Please design the sprung contact that charges a robot vacuum when it backs into its dock. Each dock has two, so we need 300,000 a year.

Datum: the centre of a 2.2 mm screw on an upright mounting face, on a round boss 4.8 mm across. The face looks away from the robot; "in front" and "ahead" below mean toward the robot. The robot's metal plate, 5.4 mm high, stops with its middle 40 mm below the screw. On the screw's centre line it stands 24.7 mm in front of the mounting face. It is turned 36° sideways, so it comes 0.7 mm closer for each millimetre toward the dock's middle.

To get there the contact passes through a slot 10 wide and 11.6 high, centred 40 mm below the screw, in a thin, skewed wall 14 to 25 mm ahead of the face. A wire is soldered on above the screw. It carries up to 1.3 A, must press with at least 0.5 N at every docking, and lives in damp air.

One strip can be both spring and conductor. Phosphor bronze does both and solders well, and nickel plating protects it from damp. At this volume it is blanked and bent twice in a press.

The strip is 0.5 mm thick and 7 mm wide, which leaves 1.5 mm on each side in the slot. It runs 36.5 mm down from the screw, turns 25 mm forward and ends in a short tip 40 mm below the screw. The long upright leg does the bending.

The plate stands askew, so it meets the tip's inner corner first and pushes it back about 2.75 mm. With 37.6 mm of free length, 3 × 110,000 × 0.0729 × 2.75 / 37.6³ gives 1.24 N. The stress at the boss is 1.24 × 37.6 / 0.292, about 160 MPa, which is low for hard bronze.

That holds only while the strip hangs square. Nothing but the screw's grip stops it from turning on its round boss, and driving the screw tends to turn it. This sets the width. If the strip swings outward to the slot's side, 1.5 mm, the plate still pushes it back 2.75 - 0.7 × 1.5 = 1.7 mm, and it presses with 0.8 N. A strip 6 mm wide could swing 2 mm. The plate would push it back only 2.4 - 0.7 × 2 = 1.0 mm, and it would press with 0.4 N, which misses the 0.5 N.

The bends have a 1.5 mm inside radius, three times the thickness. A 4 mm tail above the screw takes the wire.

CAD program (OpenSCAD, mm):

```openscad
// Dock contact. Lies on its boss with the screw at the origin; -y is down the panel and -z toward the robot.

$fn = 96;

SMALL_CLEAR = 2.5;  // clearance for the small thread-forming screw

CONTACT_SHEET = 0.5;
CONTACT_BEND = 1.5;
CONTACT_WIDTH = 7;  // the width limits its swing in the slot

// legs: past the screw, down, forward, tip
tail = 4;
down = 36.5;
forward = 25;
tip = 3.5;

t = CONTACT_SHEET;
r = CONTACT_BEND;

// Centres of the two bends, in (y, z)
upper_bend = [-down + r, -r];
lower_bend = [-down - t - r, t - forward + r];

// Points of an arc from angle a to angle b
function arc(centre, radius, a, b, steps = $fn / 4) =
    [for (i = [0 : steps])
        let (angle = a + (b - a) * i / steps)
        centre + radius * [cos(angle), sin(angle)]];

module profile() {
    polygon(concat(
        [[tail, 0], [tail, t]],
        arc(upper_bend, r + t, 90, 180),
        arc(lower_bend, r, 0, -90),
        [[-down - tip, t - forward], [-down - tip, -forward]],
        arc(lower_bend, r + t, -90, 0),
        arc(upper_bend, r, 180, 90)
    ));
}

difference() {
    rotate([90, 0, 90])
        linear_extrude(height = CONTACT_WIDTH, center = true)
            profile();
    cylinder(d = SMALL_CLEAR, h = 2, center = true);
}
```
